Design the sliding piston of a reusable 5 ml hand syringe, pushed by a thumb with up to 30 N and drawn back by fingers behind its outer end. Measured from the flat floor of the borosilicate barrel, where the piston must stop, there is a 0.6 mm corner radius, a relief 11.6 mm in diameter up to 3 mm, a honed bore of 11.3000 to 11.3025 mm from 3.6 mm, a rounded mouth ending at 79.2 mm, and a scale from 0.5 to 50.5 mm. With 20,000 needed yearly and barrels swapped freely, it must keep 0.0025 to 0.0075 mm of diametral play without a separate seal, leave 10 mm of finger room beyond the mouth, weigh 18 g at most, and withstand solvents, bleach and steam at 121 °C.

With no separate seal, the ground side must seal through the liquid's film. I use borosilicate glass 3.3, which expands with the barrel, and lap it to 11.2950 to 11.2975 mm.

A solid rod would weigh about 21 g. Tube with a 7.8 mm hollow, sealed at both ends in the flame, brings it to 12 g and keeps wash water out. The hollow's ends are rounded, and the nose is 2 mm thick.

- A 0.5 mm chamfer clears the floor's corner and leads into the mouth.
- The reading band starts where the chamfer ends, level with zero. It is sunk 0.05 mm, so its stain stays out of the fit.
- The ground length ends at 77.5 mm. Beyond it a 10.8 mm neck lets the grinding wheel run out.
- The button's underside, at 90.7 mm, leaves 11.5 mm for fingers. At 17.4 mm across, with a shallow dish, it seats the thumb. A 30 N push at its rim bends the neck to only 2.9 MPa.

Lapping follows the last firing.

The part in CadQuery (millimetres):

```python
"""Plunger."""

import cadquery as cq

BORE_D = 11.3  # 1 ml in 10 mm
PLAY = 0.0025  # the least play of the lapped fit, which the liquid's film seals
PLUNGER_D, PLUNGER_L = BORE_D - PLAY, 93.7
SEAL_L = 77.5  # ground length
NOSE_CHAMFER = 0.5  # leads into the mouth and clears the floor's corner
INDEX_W, INDEX_DEPTH, INDEX_BLEND = 1.5, 0.05, 0.2  # engraved index band, stained dark; the scale is read at its front edge
INDEX_D, INDEX_END = PLUNGER_D - 2 * INDEX_DEPTH, NOSE_CHAMFER + INDEX_W
NECK_D, NECK_BLEND = 10.8, 1.0
BUTTON_D, BUTTON_T, BUTTON_EDGE, BUTTON_ROOT = 17.4, 3.0, 1.3, 1.5
BUTTON_Z = PLUNGER_L - BUTTON_T
DISH_D, DISH_FLAT_D, DISH_DEPTH, DISH_R = 13.0, 7.0, 0.5, 8.0  # seat for the thumb
HOLLOW_D, HOLLOW_R = 7.8, 2.5
NOSE_T = 2.0
NOSE = [(INDEX_D / 2 - NOSE_CHAMFER, 0), (INDEX_D / 2, NOSE_CHAMFER), (INDEX_D / 2, INDEX_END), (PLUNGER_D / 2, INDEX_END + INDEX_BLEND)]
HEAD = [(NECK_D / 2, SEAL_L + NECK_BLEND), (NECK_D / 2, BUTTON_Z, BUTTON_ROOT),
        (BUTTON_D / 2, BUTTON_Z, BUTTON_EDGE), (BUTTON_D / 2, PLUNGER_L, BUTTON_EDGE),
        (DISH_D / 2, PLUNGER_L, DISH_R), (DISH_FLAT_D / 2, PLUNGER_L - DISH_DEPTH, DISH_R), (0, PLUNGER_L - DISH_DEPTH)]
HOLLOW = [(0, NOSE_T), (HOLLOW_D / 2, NOSE_T, HOLLOW_R), (HOLLOW_D / 2, BUTTON_Z, HOLLOW_R), (0, BUTTON_Z)]


def half_section(points):
    """A sketch for the XZ plane, to be revolved about Z."""
    half = cq.Sketch().polygon([p[:2] for p in points + points[:1]])
    for r, z, *radius in points:
        if radius:
            half.reset().vertices(cq.selectors.NearestToPointSelector((r, z, 0))).fillet(radius[0])
    return half.reset()


# Nose with its index band, ground body, neck and thumb button
plunger = (
    cq.Workplane("XZ")
    .placeSketch(half_section([(0, 0), *NOSE, (PLUNGER_D / 2, SEAL_L), *HEAD]))
    .revolve(360, (0, 0, 0), (0, 1, 0))
)
# The tube's hollow, sealed at both ends
hollow = cq.Workplane("XZ").placeSketch(half_section(HOLLOW)).revolve(360, (0, 0, 0), (0, 1, 0))

result = plunger.cut(hollow)
```
